Design the seat that a shaft stands in while a bush is pressed into its top. Two a year.

The shaft is 44 h9 with a flat lower end, chamfered 1 mm, and comes down from above every few seconds, not perfectly centred. Its end must stand 18 mm above the base plate. That plate is 25 mm thick, with a 25 mm pilot bore 5 mm deep on the press axis and a clearance hole for an M8 screw from below. Clamping jaws close over the seat, and their undersides are 38.5 mm above the plate.

The press pushes straight down with up to 3000 N. The shaft must be located sideways, yet lift out freely. Expect wear, since shafts arrive with dry steel ends.

Wear decides the material: 42CrMo4, turned from bar, hardened, then ground on spigot and seat. Strength is no issue, as 3000 N on the shaft's end is only about 2 MPa.

The bore is 44.15 mm and 12 mm deep. An h9 shaft has 0.15 to 0.21 mm of play in it, enough to lift out freely. A 3 mm lead-in at 45° catches shafts that come down off centre. A 0.8 mm radius in the bottom corner avoids a sharp notch in the hardened steel and stays clear of the shaft's chamfer.

The body is 68 mm in diameter and 30 mm high, which leaves 8.5 mm below the jaws. A 24.95 mm spigot, 4 mm long, centres it in the plate's 5 mm pilot, so the flat face bears and not the spigot's end. One M8 thread through the middle takes the screw from below, so a worn seat changes quickly.

CAD program (CadQuery, mm):

```python
"""Nest."""

import cadquery as cq

LEAD_IN = 0.5
PLAY = 0.05

PART_R = 22
TOOL_SPIGOT = 4
NEST_D, NEST_H, NEST_DEPTH, NEST_SPIGOT, NEST_LEAD_IN, NEST_R = 68, 30, 12, 25, 3, 0.8
NEST_BORE = 2 * PART_R + 0.15
NEST_SCREW_D = 8

# body and spigot
piece = (
    cq.Workplane("XY")
    .circle(NEST_D / 2)
    .extrude(NEST_H)
    .faces("<Z")
    .workplane()
    .circle((NEST_SPIGOT - PLAY) / 2)
    .extrude(TOOL_SPIGOT)
    .faces("<Z")
    .edges()
    .chamfer(LEAD_IN)
)

# bore with its lead-in and rounded floor
piece = (
    piece.faces(">Z")
    .workplane()
    .hole(NEST_BORE, NEST_DEPTH)
    .faces(">Z")
    .edges(cq.selectors.RadiusNthSelector(0))
    .chamfer(NEST_LEAD_IN)
)
piece = piece.edges().filter(lambda e: abs(e.Center().z - (NEST_H - NEST_DEPTH)) < 1e-3).fillet(NEST_R)

# screw hole
result = piece.faces(">Z").workplane().hole(NEST_SCREW_D)
```
